The noodle cutter of a pasta machine hangs on a sloping steel guard and must lift off by hand. Design the piece at each side of the guard that receives the cutter's hanger from above.

X is from the machine's middle, Y off the guard's face; the hanger slides along the slope.

- Hanger hook: a 2 mm lip at Y 2.2 to 4.2, from X 64 outward. It folds back into a web whose underside is at Y 6.6. The fold's outside is at X 72.4. At its lower end the hook's slot is flared by 1 mm at 30°.
- The hook is 26 mm long. Above it, an ear reaches in to X 60.7 and must land on this piece.
- Side plate: X 75.
- Guard: its flat face stops 8.4 mm above the hook's lower end.
- Sideways play: 0.1 mm a side. The hanger must enter when 1 mm off line.
- Load: a 1.2 kg cutter, and up to 20 N on its crank, 175 mm from the middle.
- Damp hands and flour reach it.
- Two per machine, 200,000 a year, preferably one design for both sides.

I fold one strip into a hem that interlocks with the hanger's hook. The web lies on the guard, except for its lowest 8.4 mm, which stand free. It turns back at its inner edge, and leaves a 2.4 mm slot for the 2 mm lip. That is 0.2 mm on each face.

At the outer edge the strip turns up into a cheek with its inner face at X 72.5, 0.1 mm from the hanger. The cheeks stop the cutter from rocking: 20 N × 175 mm over the 22.5 mm between their flared ends is about 155 N. At the lower end this acts 6.7 mm below the guard's flat face. It bends the web, 7.1 × 2 mm, edgewise to about 62 MPa, and DC01 stands at least 140 MPa. But the hanger touches the cheek at Y 5.4, 4.4 mm above the web's middle, so the same force also bends the cheek outward. Spread over some 6 mm of the strip, that is about 170 MPa, more than flat DC01 is sure to stand. Folding hardens the bend, but by how much is open: a sample must take 20 N up and down on the crank, and its cheeks must not stay bent. If they do, the strip must be HC260LA, which stands at least 240 MPa and takes the same folds.

The hem's inside radius is only 1.2 mm in 2 mm sheet, so I choose soft DC01 steel from a progressive die. It is welded to the guard and chromed with it.

The piece is 26 mm long, and the ear lands on its upper end. Both ends are flared by 1 mm at 30°. Since the ends are alike, the same piece turned round serves the other side.

The model, in OpenSCAD:

```openscad
// Bracket. A hem with an upright cheek; the two brackets' cheeks keep the hanger from rocking.

$fn = 96;
eps = 0.01;

SLIDE_T = 2;
SLIDE_PLAY = 0.2;
SLIDE_TOP = 2.5;
SLIDE_END = 31;
EAR_L = 2.5;
LIP_L = 5.2;
BRACKET_X = 74.5;
HEM_R = SLIDE_T + SLIDE_PLAY;
FOLD_PITCH = 5;
HANGER_FOLD = BRACKET_X - SLIDE_T - SLIDE_PLAY / 2 - (HEM_R + SLIDE_T / 2);
BRACKET_FOLD = HANGER_FOLD - FOLD_PITCH;
FLARE = 1;  // the lead-in at the hems' mouths
FLARE_ANGLE = 30;
HEM_H = 2 * HEM_R + SLIDE_T;
SLOT_R = HEM_R - SLIDE_T / 2;
BRACKET_L = SLIDE_END - SLIDE_TOP - EAR_L;
CHEEK_X = BRACKET_X - SLIDE_T / 2;
FLARE_L = FLARE / tan(FLARE_ANGLE);
BRACKET_MOUTH = [
    [CHEEK_X - HEM_R, HEM_H],
    [CHEEK_X - HEM_R, HEM_H / 2],
    [BRACKET_FOLD, HEM_H / 2]
];

// The section of a web that ends along X, with a lip folded back to its right.
module hem(lip) {
    bend_x = CHEEK_X - HEM_R;
    difference() {
        hull() {
            for (x = [BRACKET_FOLD, bend_x])
                translate([x, HEM_H / 2]) circle(r = HEM_H / 2);
            translate([bend_x, HEM_H / 2])
                square([BRACKET_X - bend_x, HEM_H / 2]);
        }
        // the slot
        hull()
            for (x = [BRACKET_FOLD, bend_x])
                translate([x, HEM_H / 2]) circle(r = SLOT_R);
        // the gap between the lip and the cheek
        translate([BRACKET_FOLD + lip, HEM_H / 2])
            square([BRACKET_X - SLIDE_T - BRACKET_FOLD - lip, HEM_H / 2 + eps]);
    }
}

// The room that opens a hem's slot at its lower end, along the slot's middle line.
module flare(mouth) {
    height = FLARE_L + 0.2;
    r = SLOT_R + FLARE;
    for (i = [0 : len(mouth) - 2])
        hull()
            for (p = [mouth[i], mouth[i + 1]])
                translate([p[0], p[1], -eps])
                    cylinder(
                        h = height + eps,
                        r1 = r + eps * tan(FLARE_ANGLE),
                        r2 = r - height * tan(FLARE_ANGLE)
                    );
}

difference() {
    linear_extrude(height = BRACKET_L, center = true) hem(LIP_L);
    for (end = [0, 1])
        mirror([0, 0, end])
            translate([0, 0, -BRACKET_L / 2]) flare(BRACKET_MOUTH);
}
```
